The knee unit of a leg brace has a metal drum that needs a smooth, white outer cover.

Datum: the drum's axis and its front face (z = 0, forward positive), y up.
- The drum is 98 mm in diameter, and its front edge has a 1.8 mm chamfer. A flange of 101 mm begins at z = −22.9.
- A neighbouring cover leaves a round opening of 102.6 mm. Its hollow tongue reaches over the drum's front from above, with its rim at z = 2.1, and hides the heads of the M2 screws.
- A coloured ring, 64 mm across and 2 mm thick, is bonded to the front face and should end flush.
- A circuit board's tail, 26 mm wide, reaches in from above to y = 46, between z = 0.6 and 1.6.
- Leads and a contact piece leave the drum's side at the top, within 20 mm of the middle.
- Two side slots of the neighbour, above y = 28 and beyond 28 mm either side of the middle, must stay open from radius 48 mm outward and from z = −8.4 forward.
- M2 threads, 5 mm deep, wait at x = ±19.5, y = 41.5.

It takes knocks from a passing hand, and sweat. 120 a year.

The cover is a shallow cap that hangs on the drum's front. Its face is 2 mm thick, so it ends level with the ring. The neighbour's tongue passes only 0.1 mm in front of it, less than a print and its paint can stray, so the face is sanded to 1.9 mm under the tongue's rim before painting.

The skirt has an outer radius of 51 mm and a 1.7 mm wall. That leaves 0.3 mm to the drum inside and 0.3 mm to the neighbour's opening outside. It stops at z = −22.4, half a millimetre before the flange, so the cap always seats on the front face. A 4 mm radius rounds the front edge for passing hands.

The openings follow what passes through. A hole of 64.6 mm clears the ring, and a slot 28 mm wide, open at the top, clears the board's tail. The skirt is left off over 44 mm for the leads, and notched at the two side slots. Two 2.4 mm holes take the M2 screws.

Such a cut-up thin shell would need a costly mould. Printed in PA12 it needs none, and the material is tough. Paint closes the surface against sweat.

The part in FreeCAD (millimetres):

```python
"""Round cover. The drum's front face, z = 0 in the brief, lies here at z = HOUSING_TOP = 41.4."""

import FreeCAD as App
import Part
from FreeCAD import Vector

M2_CLEAR = 2.4
SPINE_LEVELS = [(36, 0, 0), (40, 0, 0.4), (43.5, 0.3, 2), (46.5, 1.7, 6), (48.7, 4.2, 12), (50, 7.5, 19)]
PANEL_Z = SPINE_LEVELS[-1][0]
DRUM_R = 51
DRUM_WALL = 1.7
DRUM_EDGE_R = 4
DRUM_FOOT_Z = 19
VENT_Y = 28
VENT_Z = 33
VENT_RS = (48, 53.5)
VENT_X = 28
SKIRT_GAP_W = 44
GREEN_RING_D, FACE_T = 64, 2
CHASSIS_Z = 11.5
CHASSIS_T = 3
LID_Z = CHASSIS_Z + CHASSIS_T
LID_T = 2.5
SPRING_H = 2.3
INSULATOR_T, FILM_T = 1.5, 0.25
STATORS, STATOR_T, ROTOR_T, SHEET_T = 20, 0.1, 0.15, 0.3
DISC_PITCH = STATOR_T + ROTOR_T + 2 * SHEET_T
LID_TOP = LID_Z + LID_T
STACK_Z = LID_TOP + SPRING_H + INSULATOR_T
STACK_TOP = STACK_Z + (STATORS - 1) * DISC_PITCH + STATOR_T
LINER_FLOOR, LINER_FLOOR_T = STACK_TOP + FILM_T, 2.1
FLOOR_Z = LINER_FLOOR + LINER_FLOOR_T
FLOOR_T = 2
HOUSING_TOP = FLOOR_Z + FLOOR_T
FACE_Z = HOUSING_TOP + FACE_T
PRINT_PLAY = 0.3
BOARD_TAIL_W = 26
DRUM_SCREWS = [(x, 41.5) for x in (-19.5, 19.5)]

room = Part.makeCylinder(DRUM_R - DRUM_WALL, HOUSING_TOP)
room = room.makeFillet(DRUM_EDGE_R - DRUM_WALL,
                       [e for e in room.Edges if e.CenterOfMass.z > HOUSING_TOP - 0.01])

cover = Part.makeCylinder(DRUM_R, FACE_Z - DRUM_FOOT_Z, Vector(0, 0, DRUM_FOOT_Z))
cover = cover.makeFillet(DRUM_EDGE_R, [e for e in cover.Edges if e.CenterOfMass.z > FACE_Z - 0.01])
cover = cover.cut(room)
cover = cover.cut(Part.makeCylinder(GREEN_RING_D / 2 + PRINT_PLAY, PANEL_Z))
# turn the seams of the round faces to +y, where the board's tail slot removes them
cover = cover.rotated(Vector(0, 0, 0), Vector(0, 0, 1), 90)

# the skirt is notched at the two slots
notches = Part.makeBox(120, 40, PANEL_Z, Vector(-60, VENT_Y, VENT_Z))
notches = notches.cut(Part.makeBox(2 * VENT_X, 3 * VENT_RS[1], PANEL_Z,
                                   Vector(-VENT_X, -1.5 * VENT_RS[1], VENT_Z)))
notches = notches.cut(Part.makeCylinder(VENT_RS[0], PANEL_Z, Vector(0, 0, VENT_Z)))
cover = cover.cut(notches)

# and left off where the drum's leads leave
gap = Part.makeBox(SKIRT_GAP_W, 40, PANEL_Z, Vector(-SKIRT_GAP_W / 2, VENT_Y, 0))
gap = gap.cut(Part.makeCylinder(VENT_RS[0], PANEL_Z))
cover = cover.cut(gap)
tail_w = BOARD_TAIL_W + 2
cover = cover.cut(Part.makeBox(tail_w, 60, PANEL_Z, Vector(-tail_w / 2, 0, 0)))
for x, y in DRUM_SCREWS:
    cover = cover.cut(Part.makeCylinder(M2_CLEAR / 2, PANEL_Z, Vector(x, y, 0)))

result = cover.removeSplitter()
Part.show(result)
```
